- Carries a load cell under one side of a drone's spray tank.
- Datum: the top face of a side beam, 25 mm wide, with two M4 threads 72 mm apart along it.
- The cell's base is 56 mm along the beam and 46 mm across. Two M4 screws hold it, 46 mm apart along the beam.
- The cell's seat must slope 12.5° against the beam, rising toward the tail. Its middle is 12 mm above the beam.
- Load: 320 N down when a full machine lands hard.
- The cell mustn't be twisted by an uneven seat.
- Spray liquid and washing water reach it.
- 2,000 a year.

Seen from the side, the seat is a wedge on a strip, and that section doesn't change across the beam. So it is extruded in 6063-T6 and sawn to 44 mm. The slope comes from the die and needs no milling, and the extruded face is flat enough for the cell.

The strip is 84 mm long and 3 mm thick, with a 4.5 mm hole at each end. The screws there stay outside the wedge, where a key reaches them. The wedge rises from about 6 to 18 mm. A closed hollow in its middle saves metal and leaves both screw places solid. The cell's M4 threads are tapped square to the slope.

At 320 N the seat is hardly stressed; its job is to be flat. Anodising protects it from the spray.

CAD program (OpenSCAD, mm):

```openscad
// Weighing seat.

$fn = 96;

FRAME_PITCH = 11;
SEAT_TILT = 1.5;
CELL_BOLT = 23;
SEAT_H = 9;
SEAT_L = 44;
SEAT_BOLT = 36;
PITCH = 0.7;  // M4
eps = 0.01;

TOP_ANGLE = FRAME_PITCH + SEAT_TILT;

// The [y, z] of a point at y along the tilted top.
function top_point(y) = [y * cos(TOP_ANGLE), SEAT_H + 3 + y * sin(TOP_ANGLE)];

// Places children in the frame of the tilted top.
module seat_top() {
    translate([0, 0, SEAT_H + 3])
        rotate([TOP_ANGLE, 0, 0])
            children();
}

// A hole down from the origin, with its drill point.
module drill(d, depth) {
    r = d / 2;
    rotate_extrude()
        polygon([[0, eps], [r, eps], [r, -depth], [0, -depth - 0.6 * r]]);
}

// A hole tapped to depth, and drilled two pitches deeper.
module tapped(size, pitch, depth) {
    drill(size - pitch, depth + 2 * pitch);
    translate([0, 0, -depth])
        cylinder(d = size, h = depth + eps);
}

module seat_profile() {
    front = top_point(-29);
    back = top_point(29);
    difference() {
        polygon([
            [-42, 0], [42, 0], [42, 3], [back[0], 3],
            back, front, [front[0], 3], [-42, 3]
        ]);
        offset(r = 1)
            offset(delta = -1)
                polygon([[-14, 2.5], [16, 2.5], [16, 12.5], [-14, 6]]);
    }
}

module seat_holes() {
    for (y = [-SEAT_BOLT, SEAT_BOLT])
        translate([0, y, 3])
            drill(4.5, 4);
    seat_top()
        for (y = [-CELL_BOLT, CELL_BOLT])
            translate([0, y, 0])
                tapped(4, PITCH, 9);
}

difference() {
    rotate([90, 0, 90])
        linear_extrude(SEAT_L, center = true)
            seat_profile();
    seat_holes();
}
```
